A drive motor is screwed by its front face to the hull's side wall, and its long body hangs free behind. We want a second support for it.

Take the motor's axis as datum. The body is 30 mm in diameter from 34 to 78 mm behind the front face and weighs 340 g. A post 7 mm in diameter stands on the hull floor, 23 mm to the side of the axis and 40 mm behind the front face. Its top is 14 mm below the axis and has an M3 thread 5.8 mm deep. The floor lies 20.5 mm below the axis and the lid 21.3 mm above it. A 10 g knock puts 33 N on the support. The hull is dry inside. The support must let go of the motor with one tool, from above. 300 a year.

With 33 N to carry, the clamp is sized by grip and access, not strength. It is milled from 6061 plate, 8 mm thick, as one flat profile.

A ring with a 30 mm bore and a 2.5 mm wall goes round the motor. It leaves 3 mm to the floor and 3.8 mm to the lid. An arm runs sideways over the post, with its underside 14 mm below the axis, so it rests on the post's top without a shim. A 1.5 mm slit runs from the bore through the arm's end and makes two jaws.

One M3 × 25 screw passes down a 3.4 mm hole, 23 mm from the axis. It closes the slit on the motor and holds the clamp to the post at once, with 5 mm of thread engaged. Outside corners are rounded by 2.5 mm.

The part in OpenSCAD (millimetres):

```openscad
// Motor clamp. One screw draws the slit shut and holds the clamp on its post.

$fn = 96;

POST_Z = -14;
CLAMP_W = 8;
CLAMP_REACH = 23;
CLAMP_SLIT = 1.5;

top_y = 6;
fillet_r = 2.5;
eps = 0.01;


module panel(xs, ys, radius = 0) {
    offset(r = radius)
        translate([xs[0] + radius, ys[0] + radius])
            square([xs[1] - xs[0] - 2 * radius, ys[1] - ys[0] - 2 * radius]);
}

module shape() {
    difference() {
        offset(r = -fillet_r) offset(delta = fillet_r) {
            circle(17.5);
            panel([0, CLAMP_REACH + 5], [POST_Z, top_y], fillet_r);
        }
        circle(15);
        panel([0, 30], [-CLAMP_SLIT / 2, CLAMP_SLIT / 2]);
    }
}

module clamp() {
    difference() {
        linear_extrude(CLAMP_W, center = true) shape();
        translate([CLAMP_REACH, top_y + eps, 0])
            rotate([90, 0, 0])
                cylinder(d = 3.4, h = top_y - POST_Z + 2 * eps);
    }
}

clamp();
```
